- One of two identical plates, 25 mm apart, that hold a quadcopter's four arms and its main electronics. 1,000 a year.
- Datum: the frame's centre. The arms are 25 mm square, on the diagonals, and start 62 mm out.
- Each arm is clamped by M4 bolts at 77 and 115.5 mm. Upright plates 2.5 mm thick flank it out to 124 mm, with tabs 12 mm long at 76.5 and 112 mm, centred 13.75 mm either side of the arm's axis.
- Boards: M3 on a 30.5 mm square. Spacers between the plates: M3 at (±20, ±60).
- A narrow plate, up to 66 mm wide, lies fore and aft on the outer face.
- Battery straps 40 and 25 mm wide run across the frame.
- Each arm's thrust puts up to 480 N in the plane of the plate; a 6 kg battery sits above.
- Live boards are close by. Dry outdoor use, low price, low mass.

The plate must be light, cheap and insulating, so it's phenolic laminate, drilled and routed from 3.5 mm sheet in one set-up with no tooling. The outline is a 200 mm square with its corners cut and its four sides drawn in. Material stays along the diagonals, where the arms pull, and reaches at least 2 mm past the ends of the flanking plates.

Tab slots are 2.9 mm wide for 2.5 mm tabs, since sheet thickness varies. Their ends are round, as the cutter leaves them, and the straight part takes the whole 12 mm tab. Bolt holes are 4.2 and 3.2 mm.

Strap slots of 48 × 5 mm sit at 61 mm from the centreline and 31 × 4 mm at 37 mm, clear of the narrow plate. Two 28 × 10 mm slots under that plate save mass. The pattern is the same about both axes, so one part serves above and below.

CAD program (CadQuery, mm):

```python
"""Centre plate."""

import math

import cadquery as cq

PLATE_T = 3.5  # this plate's thickness
SIDE_T = 2.5  # the upright plates that flank the arms, "locks" below
M3_CLEAR = 3.2
M4_CLEAR = 4.2
SHEET_PLAY = 0.2  # at each face of a tab, since sheet and tube vary in thickness
ARMS = ((315, -1), (45, -1), (135, 1), (225, -1))  # each arm's heading and a side; only the headings are used here
TUBE = 25
ROOT_PITCH = 38.5
ROOT_BOLT_R = (77, 77 + ROOT_PITCH)
LOCK_TAB_R, LOCK_TAB_L = (76.5, 112), 12
BODY_HALF = 100
BODY_QUARTER = [(84, 49, 4), (BODY_HALF, 62, 4), (BODY_HALF, 88, 5), (88, BODY_HALF, 5), (62, BODY_HALF, 4), (29, 65.5, 4)]
STRAP_SLOTS = ((61, 48, 5), (37, 31, 4))  # x, length, width
LIGHTENING_Y, LIGHTENING_L, LIGHTENING_W = 43, 28, 10  # slots under the narrow plate
STACK = 30.5  # flight stack, 30.5 x 30.5 M3
POST_X, POST_Y = 20, 60  # standoffs between the centre plates


def tab_slot_size(length, thickness):
    """Overall length and width of a round-ended slot whose straight part takes the whole tab."""
    width = thickness + 2 * SHEET_PLAY
    return length + width, width


half = [(x, -y) for x, y, _ in reversed(BODY_QUARTER)] + [(x, y) for x, y, _ in BODY_QUARTER]
plate = cq.Workplane("XY").polyline(half + [(-x, -y) for x, y in half]).close().extrude(PLATE_T)
for x, y, radius in BODY_QUARTER:
    plate = (
        plate.edges("|Z")
        .filter(lambda e: math.hypot(abs(e.Center().x) - x, abs(e.Center().y) - y) < 0.01)
        .fillet(radius)
    )

for x, length, width in STRAP_SLOTS:
    plate = plate.pushPoints([(-x, 0), (x, 0)]).slot2D(length, width, 90).cutThruAll()
plate = (
    plate.pushPoints([(0, -LIGHTENING_Y), (0, LIGHTENING_Y)])
    .slot2D(LIGHTENING_L, LIGHTENING_W)
    .cutThruAll()
)

# lock slots and root bolts of one arm, along +x
lock_y = (TUBE + SIDE_T) / 2
arm_cuts = (
    cq.Workplane("XY")
    .pushPoints([(r, y) for r in LOCK_TAB_R for y in (-lock_y, lock_y)])
    .slot2D(*tab_slot_size(LOCK_TAB_L, SIDE_T))
    .pushPoints([(r, 0) for r in ROOT_BOLT_R])
    .circle(M4_CLEAR / 2)
    .extrude(PLATE_T)
)
for heading, _ in ARMS:
    plate = plate.cut(arm_cuts.rotate((0, 0, 0), (0, 0, 1), heading))

plate = plate.rarray(STACK, STACK, 2, 2).circle(M3_CLEAR / 2).cutThruAll()
plate = plate.rarray(2 * POST_X, 2 * POST_Y, 2, 2).circle(M3_CLEAR / 2).cutThruAll()

result = plate
```
